- Closes a service hatch in a robot's elbow and carries the two sockets where the wrist's cables unplug.
- Datum: the hatch's centre, with x forward and y up.
- Hatch: 98 × 56 mm, corners 10 mm, in a flat milled face of about 127 × 85 mm.
- A gasket, 0.85 mm thick when squeezed, lies between.
- Sockets: two M23 flange sockets at (−38, 15) and (−38, −15). Each has a flange 28 mm square and 3 mm thick, a body just under 20 mm across behind it, and four M3 holes on a 22 mm square.
- The sockets take the pull of plugging and unplugging by hand.
- Fitters remove the cover to dress or change cables.
- IP54, spatter, 0 to 45 °C.
- 300 a year.

This is a flat lid with threads in it, so I laser-cut it from DC01 sheet and paint it. The thickness comes from the sockets: 3 mm gives an M3 thread six turns, enough for hand loads. With the 3 mm flange on top, an M3 × 6 screw ends flush behind. That matters because the outer socket screws sit right at the hatch's edge, where a longer one would meet the casting.

The outline is 124 × 82 mm, 13 mm beyond the hatch on every side. That is room for the gasket and a row of M4 screws.

There are six 4.5 mm holes, at x = −55, 0 and 55 and y = ±35. The middle pair keeps the long edges from bowing off the gasket. Two 20 mm holes pass the socket bodies. The sockets stay on the lid when it comes off.

CAD program (FreeCAD, mm):

```python
"""Loop cover."""

import FreeCAD as App
import Part
from FreeCAD import Vector

CLEARANCE = {3: 3.4, 4: 4.5, 5: 5.5, 6: 6.6, 8: 9, 10: 11, 12: 13.5}

LOOP_HATCH_X = 243
LOOP_COVER, LOOP_COVER_T, LOOP_COVER_SCREWS = (124, 82, 6), 3, [(u, v) for u in (-55, 0, 55) for v in (-35, 35)]
COUPLING_X = 205
COUPLING_PITCH = 30
COUPLING_HOLE = 20
COUPLING_SCREWS = (22, 22)


def grid(pitches, at=(0, 0)):
    wide, high = pitches
    return [(at[0] + u * wide / 2, at[1] + v * high / 2) for u, v in ((-1, -1), (1, -1), (1, 1), (-1, 1))]


def holes(points, d):
    return [Part.makeCylinder(d / 2, LOOP_COVER_T + 2, Vector(x, y, -1)) for x, y in points]


COUPLINGS = [(COUPLING_X - LOOP_HATCH_X, side * COUPLING_PITCH / 2) for side in (1, -1)]  # on their cover, whose y points down: power, encoders
COUPLING_FIXING = [point for at in COUPLINGS for point in grid(COUPLING_SCREWS, at)]

wide, high, radius = LOOP_COVER
piece = Part.makeBox(wide, high, LOOP_COVER_T, Vector(-wide / 2, -high / 2, 0))
corners = [e for e in piece.Edges if e.BoundBox.ZLength > LOOP_COVER_T / 2]
piece = piece.makeFillet(radius, corners)

openings = holes(LOOP_COVER_SCREWS, CLEARANCE[4]) + holes(COUPLINGS, COUPLING_HOLE)
cuts = holes(COUPLING_FIXING, 3)  # socket screws, tapped M3
piece = piece.cut(openings + cuts)

result = piece
Part.show(result)
```
